Base of a 0.3 kg indoor robot car; 2,000 a year. Positions are from the point under the middle of the axle.

- Two gear motors stand on top, 43 mm either side. Under each are two keys, 4 long, 2.8 wide and 2 mm deep, 3 mm behind and 31 mm ahead. Cable ties 2.5 mm wide hold it 13.8 mm behind and 38.3 mm ahead. The wheels must stay square.
- Tyres: 66 mm diameter, inner faces 56.5 mm out.
- Four M3 studs, 6 mm long, with 2.4 mm nuts: 25 mm either side, 13.5 mm behind and 58.5 mm ahead.
- Ball caster, 88 mm ahead, snaps in from below: stem 14.2 mm, barb 3.35 mm above its flange.
- Sensor bracket: M3 screws 17 mm either side, 104.5 mm ahead. The sensor's face is 120 mm ahead and reaches 21 mm either side; a flat wall mustn't hit it.
- Battery, 26.5 mm wide, on the centre line from 45 mm ahead to 7 mm behind with its clip, held by similar ties.

Every neighbour stands on or hangs from the same level, so this is a sheet part: 3 mm extruded acrylic, laser-cut, with no tool. The thickness lies between the 2 mm keys and the barb's 3.35 mm, and leaves 3 mm of stud for the nut. Cast sheet won't do: sold as 3 mm, it may be up to 3.7 mm thick, and the barb then can't spring out. Extruded sheet keeps within 10%, so it is 3.3 mm at most.

The key slots are 3 mm wide. With 0.2 mm of play over 34 mm, a motor can toe in by 0.34° at most. Only the rear slot fits the key's length closely; the front one is 1 mm longer than its key, so the pair can't bind.

Each front tie wraps a 6 mm bridge right under the motor's axis, between a slot and a notch in the edge. The plate is 109 mm wide at the wheels, 2 mm clear of each tyre. Two ears reach 122 mm ahead, 2 mm past the sensor, to meet a wall first. A lead of 0.5 mm would be too little: the bracket can sit 0.4 mm forward in the play of its screws, and 1° of lean in its bend brings the sensor's top, 31 mm above the plate, another 0.5 mm forward. Even then the ears are 1.1 mm in front. The caster's hole is 14.4 mm and the M3 holes 3.4 mm. There is also a 17 x 34 mm window, and three spare holes in or behind each ear.

The model, in FreeCAD:

```python
"""Chassis plate."""

import math

import FreeCAD as App
import Part
from FreeCAD import Vector

SIDES = (1, -1)  # left, right
CASE_FRONT = 25.8
NECK_L = 11
EYE_AT = 13.8
KEYS_AT = (3, -31)
KEY_L = 4
KEY_T = 2.8
KEY_PLAY = 0.2
MOTOR_X = 43
PLATE_T = 3
PLATE_REAR, PLATE_SHOULDER, PLATE_NOSE, PLATE_EAR, PLATE_HALF_W = 18.5, 12, -113, -122, 54.5  # the ears stay ahead of a sensor that leans forward
TIE_SLOT_W, TIE_SLOT_L = 2.8, 3.5
REAR_SLOT_X, REAR_NOTCH_X = 37, 42  # the two square edges that the rear tie bears on
FRONT_TIE_Y = -(CASE_FRONT + NECK_L + 1.5)
FRONT_BRIDGE = 6  # the front tie wraps this much of the plate between a slot and a notch, right under the motor's axis
NOTCH_X, NOTCH_REAR, NOTCH_FRONT = MOTOR_X + FRONT_BRIDGE / 2, FRONT_TIE_Y + TIE_SLOT_L / 2, FRONT_TIE_Y - TIE_SLOT_L / 2
PLATE_CORNERS = (  # x, y, radius, down the left side
    (38.5, PLATE_REAR, 2), (REAR_NOTCH_X, 15.5, 1), (REAR_NOTCH_X, PLATE_SHOULDER, 0.5), (48, PLATE_SHOULDER, 2), (PLATE_HALF_W, 5.5, 2),
    (PLATE_HALF_W, -30, 2), (50, NOTCH_REAR, 1), (NOTCH_X, NOTCH_REAR, 0.3), (NOTCH_X, NOTCH_FRONT, 0.3), (NOTCH_X + 2, NOTCH_FRONT, 0.5),
    (38, -51, 25), (40.3, -109, 4), (33.5, PLATE_EAR, 2), (25, PLATE_EAR, 2), (25, PLATE_NOSE, 1))
EAR_HOLES = ((29, -116.5), (29.5, -93.5), (33.5, -99.5))
WINDOW_W, WINDOW_L, WINDOW_Y = 17, 34, -14
M3_CUT_HOLE = 3.4
CASTER_Y = -88
CASTER_HOLE = 14.4
SENSOR_Y = -108
CRYSTAL_H = 3.5
BRACKET_T = 3
BRACKET_Y = SENSOR_Y - CRYSTAL_H - BRACKET_T
BRACKET_SCREW_X, BRACKET_SCREW_Y = 17, BRACKET_Y + 10
BOARD_Y = -22.5
BOARD_HOLES = [(side * 25, BOARD_Y + way * 36) for side in SIDES for way in SIDES]
BATTERY_W = 26.5
BATTERY_L = 46.2
BATTERY_Y = -45
SNAP_T = 5.5
BATTERY_TIE_Y, BATTERY_REAR = BATTERY_Y + BATTERY_L / 2, BATTERY_Y + BATTERY_L + SNAP_T


def rounded_polygon(corners):
    """A face through corners (x, y, radius)."""
    arcs = []
    for i, (x, y, radius) in enumerate(corners):
        corner = Vector(x, y, 0)
        back = (Vector(*corners[i - 1][:2], 0) - corner).normalize()
        ahead = (Vector(*corners[(i + 1) % len(corners)][:2], 0) - corner).normalize()
        half = back.getAngle(ahead) / 2
        reach = radius / math.tan(half)
        middle = (back + ahead).normalize() * (radius / math.sin(half) - radius)
        arcs.append((corner + back * reach, corner + middle, corner + ahead * reach))
    edges = []
    for i, arc in enumerate(arcs):
        edges.append(Part.LineSegment(arcs[i - 1][2], arc[0]).toShape())
        edges.append(Part.Arc(*arc).toShape())
    return Part.Face(Part.Wire(edges))


def slot(x, y, width, length, radius):
    """A cutter with rounded corners, centred on (x, y)."""
    w, l = width / 2, length / 2
    face = rounded_polygon([(x - w, y - l, radius), (x + w, y - l, radius), (x + w, y + l, radius), (x - w, y + l, radius)])
    return face.extrude(Vector(0, 0, PLATE_T))


def hole(x, y, diameter):
    return Part.makeCylinder(diameter / 2, PLATE_T, Vector(x, y, 0))


outline = rounded_polygon([(-x, y, r) for x, y, r in PLATE_CORNERS] + list(reversed(PLATE_CORNERS)))
plate = outline.extrude(Vector(0, 0, PLATE_T))

cuts = [slot(0, WINDOW_Y, WINDOW_W, WINDOW_L, 1), hole(0, CASTER_Y, CASTER_HOLE)]
for x, y in BOARD_HOLES + [(side * x, y) for side in SIDES for x, y in (*EAR_HOLES, (BRACKET_SCREW_X, BRACKET_SCREW_Y))]:
    cuts.append(hole(x, y, M3_CUT_HOLE))
for side in SIDES:
    for y, end_play in zip(KEYS_AT, (KEY_PLAY, 1)):
        cuts.append(slot(side * MOTOR_X, y, KEY_T + KEY_PLAY, KEY_L + end_play, 0.2))  # for the gear case's keys
    for x, y in ((REAR_SLOT_X - TIE_SLOT_W / 2, EYE_AT), (MOTOR_X - (FRONT_BRIDGE + TIE_SLOT_W) / 2, FRONT_TIE_Y),
                 ((BATTERY_W + TIE_SLOT_W) / 2, BATTERY_TIE_Y)):
        cuts.append(slot(side * x, y, TIE_SLOT_W, TIE_SLOT_L, 0.5))
for y in (BATTERY_Y - TIE_SLOT_W / 2, BATTERY_REAR + TIE_SLOT_W / 2):
    cuts.append(slot(0, y, TIE_SLOT_L, TIE_SLOT_W, 0.5))  # for the tie round the battery's ends

result = plate.cut(cuts)
Part.show(result)
```
